The outer body of a robotic lawn mower floats over the chassis, covers the tops of the wheels and takes every bump, up to 255 N. With z up from the lawn and y forward from the rear axle, it hangs from a top panel by eight 4.2 mm screws into bosses that end at x/y/z ±132/−58/275, ±134/150/270, ±134/300/254 and ±60/402/236. Drive wheels 280 mm across fill x ±182 to ±237, and four chassis posts, 16 mm thick, stand up through the deck at (±108, −68) and (±108, 161); the body must meet them after moving 4 mm sideways or forward and 15 mm to the rear. The panel's rubber supports at (±96, −30) and (0, 274) and a stop button at (0, 103) also need a way through. At the tail the chassis and its console stand up to z 269 under the body, which must pass over them as it moves. Behind it the console's two hinge lugs, at x ±95, rise to z 282 from y −135 back, and the body must stop short of them. The mower may be 550 mm wide and 830 long, lives in the sun, and sells 2,000 a year.

Sun and knocks on a large visible surface suit ASA, moulded in one piece with 3 mm walls. The skirt ends 50 mm above the lawn, and the sides lean in by 2.5°, or 1° at the wheel arches, so that the body leaves its mould. The core shuts off the wheel openings and the tail, which saves slides.

Two windows in the deck let the supports and the stop button through. The rear one, 240 × 264 mm and centred at y 52, is also the travel stop. Its corners have an 8 mm radius to suit the posts, and its edges lie 4 mm from them, except the front edge at 15 mm.

The deck curves down toward the nose, so each screw gets a small flat pad sunk into it, at the height of its boss. The sprue enters on the bridge between the windows; its drilled-out mark lies under the panel.

At the wheel arches the body is 496 mm wide.

The part in CadQuery (millimetres):

```python
"""Shell."""

import math
import cadquery as cq

SIDES = (-1, 1)
CLEAR_42 = 4.6
SHELL_WALL, SKIRT_Z, SHELL_DRAFT = 3, 50, 2.5
DECK_Y, DECK_Z, DECK_R, DECK_HALF, SHOULDER = -10, 281, 2150, 166, 19
SHELL_PLAN = [(181, -129, 22), (181, -40, 30), (210, 10, 30), (218, 372, 4), (241, 372, 15), (239, 475, 60), (150, 566, 90)]  # at the skirt
NOSE_Y, NOSE_R, NOSE_Z, NOSE_SLOPE = 100, 350, 240, 27  # the cone that chamfers the nose
SILL_PLAN, SILL_Z = [(245, 150), (238, 385)], 72
FENDER_Y, FENDER_Z, FENDER_R, FENDER_OUT, FENDER_IN, FENDER_FALL, FENDER_BANK = -4, 111, 186, 248, 179, 4, 55
FENDER_REAR, FENDER_EDGE = -111, 255
ARCH_Y, ARCH_Z, ARCH_R, ARCH_FOOT = 8, 125, 144, 172
SHELL_EDGE_Z = 271  # lower edge above the console
DECK_WINDOWS, WINDOW_CORNER = [(52, 240, 264), (305, 180, 170)], 8  # middle y, width, length; corner radius
PANEL_SCREWS = [(s * x, y) for x, y in ((132, -58), (134, 150), (134, 300), (60, 402)) for s in SIDES]
SHELL_SPRUE_Y, SHELL_SPRUE_D = 202, 6  # the sprue is drilled out
PANEL_Z = 294


def both_sides(half):
    """The corners of a whole outline, anticlockwise, from those of its right half."""
    return [*half, *[(-x, y, r) for x, y, r in reversed(half)]]


def outline(workplane, corners, inset=0):
    """A closed wire through anticlockwise corners (x, y, radius), drawn in all round by inset."""
    points, ends = [cq.Vector(c[0], c[1]) for c in corners], []
    for k, corner in enumerate(corners):
        come, go = (points[k] - points[k - 1]).normalized(), (points[(k + 1) % len(points)] - points[k]).normalized()
        turn = math.atan2(come.cross(go).z, come.dot(go))
        left = cq.Vector(-come.y - go.y, come.x + go.x).normalized()
        tip = points[k] + left * (inset / math.cos(turn / 2))
        radius = max(corner[2] - math.copysign(1, turn) * inset, 0.5) if len(corner) > 2 and corner[2] else 0
        reach = radius * abs(math.tan(turn / 2))
        ends.append((tip - come * reach, tip + left * math.copysign(radius / math.cos(turn / 2) - radius, turn), tip + go * reach, radius))
    wire = workplane.moveTo(ends[-1][2].x, ends[-1][2].y)
    for start, middle, end, radius in ends:
        wire = wire.lineTo(start.x, start.y)
        if radius:
            wire = wire.threePointArc(middle, end)
    return wire.close()


def turned(profile):
    """A solid of revolution about z from its corners (r, z)."""
    return cq.Workplane("XZ").polyline(profile).close().revolve(360, (0, 0, 0), (0, 1, 0))


def peg(d, z0, z1, draft, at):
    """A boss or core pin, d across at z0, that narrows by the draft toward z1."""
    tip = d / 2 - abs(z1 - z0) * math.tan(math.radians(draft))
    return turned([(0, z0), (d / 2, z0), (tip, z1), (0, z1)]).translate((at[0], at[1], 0))


def polar(radius, angle, at=(0, 0)):
    return at[0] + radius * math.cos(math.radians(angle)), at[1] + radius * math.sin(math.radians(angle))


def facet(point, heading, slope, inset=0):
    """A plane through a point that falls by the slope toward the heading (degrees from +x)."""
    normal = cq.Vector(*polar(math.sin(math.radians(slope)), heading), math.cos(math.radians(slope)))
    return cq.Plane(cq.Vector(*point) - normal * inset, cq.Vector(*polar(1, heading + 90), 0), normal)


def under(solid, plane):
    """What is left of the solid on the back of the plane."""
    return solid.cut(cq.Workplane(plane).rect(2000, 2000).extrude(2000))


def seam(solid, plane):
    """The edges that lie in the plane."""
    return solid.edges().filter(lambda e: all(abs(plane.toLocalCoords(e.positionAt(t)).z) < 1e-3 for t in (0, 0.5, 1)))


DECK_AXIS = cq.Vector(0, DECK_Y, DECK_Z - DECK_R), cq.Vector(1, DECK_Y, DECK_Z - DECK_R)


def deck_z(y):
    return DECK_Z - DECK_R + math.sqrt(DECK_R**2 - (y - DECK_Y) ** 2)


def faired(section, slopes=True):
    """The same section with its arcs and slopes as splines, so that what is swept from them blends cleanly."""
    def spline(edge):
        if edge.geomType() == "CIRCLE":
            return edge.transformGeometry(cq.Matrix())
        if slopes and sum(abs(v) > 0.01 for v in edge.tangentAt(0).toTuple()) > 1:
            return cq.Edge.makeBezier([edge.positionAt(t) for t in (0, 0.5, 1)])
        return edge

    return cq.Wire.assembleEdges([spline(edge) for edge in section.val().Edges()])


def swept(half, inset=0):
    """A section (x, height over the deck, radius), swept from nose to tail along the deck's arc."""
    section = faired(outline(cq.Workplane("XZ", origin=(0, DECK_Y, DECK_Z)), both_sides(half), inset))
    start, end = DECK_AXIS
    return cq.Workplane(obj=cq.Solid.revolve(section.rotate(start, end, -20), [], 27, start, end))


def shell_body(inset):
    """The body between the wheel arches, with its shoulders and the two front corner posts."""
    foot, fall, drop = SKIRT_Z - 5 - inset, math.tan(math.radians(NOSE_SLOPE)), inset / math.cos(math.radians(NOSE_SLOPE))
    nose = (
        turned([(0, 0), (NOSE_R + (NOSE_Z - drop) / fall, 0), (NOSE_R - (100 + drop) / fall, NOSE_Z + 100), (0, NOSE_Z + 100)])
        .rotate((0, 0, 0), (0, 0, 1), -90)
        .translate((0, NOSE_Y, 0))
    )
    top = (
        swept([(300, -300, 0), (300, (DECK_HALF - 300) * math.tan(math.radians(SHOULDER)), 0), (DECK_HALF, 0, 25)], inset)
        .intersect(nose)
        .edges("%BSPLINE")
        .filter(lambda e: e.positionAt(0.5).y > NOSE_Y + 200 and abs(e.positionAt(0.5).x) < 299)
        .fillet(20 - inset)
    )
    sections = [
        faired(outline(cq.Workplane("XY", origin=(0, 0, z)), both_sides(SHELL_PLAN),
                       inset + (z - SKIRT_Z) * math.tan(math.radians(SHELL_DRAFT))), slopes=False)
        for z in (foot, DECK_Z + 5)
    ]
    body = cq.Workplane(obj=cq.Solid.makeLoft(sections, True)).intersect(top)
    slopes = [(f.normalAt().z, f.Edges()) for f in body.faces().vals()]
    walls, tops = ([e for z, edges in slopes if low < z <= low + 0.5 for e in edges] for low in (0, 0.501))
    return body.newObject([e for e in walls if any(e.isSame(t) for t in tops)]).fillet(6.5 - inset)


def fender(inset):
    """The right wheel arch: a section turned about the arch's middle, and run on straight to the skirt in front."""
    foot, side = SKIRT_Z - 4 - inset, facet((FENDER_OUT, 0, SKIRT_Z), 0, 89, inset)
    section = [(130, -inset), (260, -inset), (260, FENDER_R - (260 - FENDER_IN) * math.tan(math.radians(FENDER_FALL))), (FENDER_IN, FENDER_R, 10),
               (130, FENDER_R - (FENDER_IN - 130) * math.tan(math.radians(FENDER_BANK)))]
    start = cq.Plane((0, FENDER_Y, FENDER_Z), (1, 0, 0), (0, *polar(1, 100)))
    arch = outline(cq.Workplane(start), section, inset).revolve(135, (0, 0, 0), (1, 0, 0))
    arch = under(arch.union(outline(cq.Workplane(start), section, inset).extrude(-110)), side)
    arch = (
        seam(arch, side)
        .filter(lambda e: min(math.dist((p.y, p.z), (FENDER_Y, FENDER_Z)) for p in (e.positionAt(0), e.positionAt(1))) > FENDER_R - 20)
        .fillet(9 - inset)
    )
    arch = arch.union(cq.Workplane("XY", origin=(150 + inset, -150, foot - 1)).box(110, 210, 226 - foot, centered=False))
    for plane in (side, facet((0, FENDER_REAR, FENDER_EDGE), 270, 88, inset), cq.Plane((0, 0, foot), (1, 0, 0), (0, 0, -1))):
        arch = under(arch, plane)
    return arch


def shell_skin(inset):
    """All that lies inside the shell's outer face, less the inset."""
    (x, y), end = SILL_PLAN
    section = [(160, SKIRT_Z - 3 - 2 * inset), (x, SKIRT_Z - 3 - 2 * inset), (x - 1.2, SILL_Z, 5), (160, SILL_Z)]
    sill = cq.Solid.extrudeLinear(
        outline(cq.Workplane("XZ", origin=(0, y, 0)), section, inset).val(), [], cq.Vector(end[0] - x, end[1] - y, 0)
    )
    sides = cq.Workplane().add(fender(inset)).add(sill)
    return shell_body(inset).union(sides.add(sides.mirror("YZ")))


def deck_pad(y):
    """Height of the flat pad on which a boss of the panel stands."""
    return round(deck_z(y)) - 5


def shell_openings(reach=300):
    """What is cut away for the wheels and for the tail."""
    front = polar(ARCH_R, 12, (ARCH_Y, ARCH_Z))
    rear = (ARCH_Y - math.sqrt(ARCH_R**2 - (FENDER_EDGE - ARCH_Z) ** 2), FENDER_EDGE)
    wheel = (
        cq.Workplane("YZ", origin=(FENDER_OUT - 14, 0, 0))
        .moveTo(*front)
        .threePointArc((ARCH_Y, ARCH_Z + ARCH_R), rear)
        .lineTo(rear[0], SKIRT_Z - 2)
        .lineTo(ARCH_FOOT, SKIRT_Z - 2)
        .close()
        .extrude(reach - FENDER_OUT + 14)
    )
    tail = [(reach, 0, 0), (reach, FENDER_EDGE, 0), (173, FENDER_EDGE, 10), (150, SHELL_EDGE_Z, 40)]
    return wheel.union(wheel.mirror("YZ")).union(outline(cq.Workplane("XZ", origin=(0, -45, 0)), both_sides(tail)).extrude(130))


def make_shell():
    pads, recesses, holes = cq.Workplane(), cq.Workplane(), cq.Workplane()
    for x, y in PANEL_SCREWS:
        pads.add(peg(15, deck_pad(y) - SHELL_WALL, deck_z(y) + 2, -8, (x, y)))
        recesses.add(peg(10, deck_pad(y), deck_z(y) + 4, -8, (x, y)))
        holes.add(peg(CLEAR_42, 200, PANEL_Z, 0, (x, y)))
    holes.add(peg(SHELL_SPRUE_D, 200, PANEL_Z, 0, (0, SHELL_SPRUE_Y)))

    shell = shell_skin(0).cut(shell_skin(SHELL_WALL))
    shell = under(shell, cq.Plane((0, 0, SKIRT_Z), (1, 0, 0), (0, 0, -1))).cut(shell_openings())
    for y, width, length in DECK_WINDOWS:
        shell = shell.cut(cq.Workplane("XY", origin=(0, y, 200)).rect(width, length).extrude(100).edges("|Z").fillet(WINDOW_CORNER))
    shell = shell.union(swept([(300, -100, 0), (300, -SHELL_WALL / 2, 0)]).intersect(pads))
    return shell.cut(recesses).cut(holes)


result = make_shell()
```
